A toy quadcopter styled like a car needs a green, see-through right eye, lit by a lamp on a board about 8 mm below. It fills a five-sided window in the top shell, fitted from inside, with corners at (10.9, −33.1), (15.6, −31.3), (16.8, −26.4), (14.7, −22.2) and (12.0, −22.2), in mm outward from the centre plane and rearward from mid-length; the shell there is slightly domed, and the window's edge lies up to about 0.3 mm above a plane that is 35.0 mm above the ground at (14, −27), falls 0.22 mm per mm outward and rises 0.19 per mm rearward; a flat seat lies parallel to this plane, 1.3 mm deeper, with about 0.8 mm of ledge round the outer sides. It must not push out through the window in a 1 m fall, and 200,000 are needed a year.

The lens has to pass light and take knocks, so it is moulded in green PC, which is clear and tough.

Its plug follows the window with 0.08 mm of play on each side. Its face lies 0.5 mm above the plane, and so 0.2 to 0.5 mm proud of the window's edge, with a bevel that narrows the face by about 0.5 mm all round, so no sharp edge sticks out. Behind the seat a flange 1 mm thick spreads under the ledge. A knock from inside pushes flange against shell, and glue only has to keep the lens from dropping inward. The flange is left off along the inner side, where there is no ledge.

The back is hollowed until 1.3 mm is left at the face and about 1.2 mm at the sides. An even wall cools without sink marks, which would show in a lit lens, and the hollow lets the lamp light the whole face. Its face and flange are parallel to the plane, so the lens follows the sloping shell, and the foot of its bevel lies at most about 0.3 mm under the window's edge.

CAD program (CadQuery, mm):

```python
"""Right eye lens."""

import math
import cadquery as cq

EYE = [(10.9, -33.1), (15.6, -31.3), (16.8, -26.4), (14.7, -22.2), (12.0, -22.2)]
EYE_FLANGE = [EYE[0], (16.3, -31.9), (17.6, -26.3), (15.2, -21.4), (12.1, -21.4)]
EYE_CENTRE, EYE_SLOPE = (14, -27, 35.0), (-0.22, 0.19)
EYE_PROUD, EYE_SEAT, EYE_BACK, EYE_BEVEL, EYE_PLAY = 0.5, -1.3, -2.3, 0.6, 0.08


def inset(points, by):
    """The polygon with each side moved inward."""
    sides = list(zip(points, points[1:] + points[:1]))
    turn = math.copysign(1, sum(a[0] * b[1] - b[0] * a[1] for a, b in sides))
    normals = [cq.Vector(a[1] - b[1], b[0] - a[0], 0).normalized() * turn for a, b in sides]
    moves = [(m + n) * (by / (1 + m.dot(n))) for m, n in zip(normals[-1:] + normals, normals)]
    return [(x + move.x, y + move.y) for (x, y), move in zip(points, moves)]


def eye_level(x, y, rise=0):
    return EYE_CENTRE[2] + EYE_SLOPE[0] * (x - EYE_CENTRE[0]) + EYE_SLOPE[1] * (y - EYE_CENTRE[1]) + rise


def eye_slab(*levels):
    """A solid through (outline, rise) levels that lie parallel to the window's seat."""
    wires = [
        cq.Wire.makePolygon([cq.Vector(x, y, eye_level(x, y, rise)) for x, y in points], close=True)
        for points, rise in levels
    ]
    return cq.Workplane(obj=cq.Solid.makeLoft(wires, True))


def make_left_eye_lens():
    plug = inset(EYE, EYE_PLAY)
    flange_start = EYE[-1][0] + 0.8
    flange = eye_slab((EYE_FLANGE, EYE_BACK), (EYE_FLANGE, EYE_SEAT)).intersect(
        cq.Workplane("XY", origin=(flange_start, -35, 28)).box(20 - flange_start, 15, 12, centered=False)
    )
    return (
        eye_slab((plug, EYE_BACK), (plug, 0), (inset(EYE, EYE_BEVEL), EYE_PROUD))
        .union(flange)
        .cut(eye_slab((inset(EYE, 1.2), EYE_BACK - 1), (inset(EYE, 1.3), EYE_PROUD - 1.3)))
    )


result = make_left_eye_lens().mirror("YZ")
```
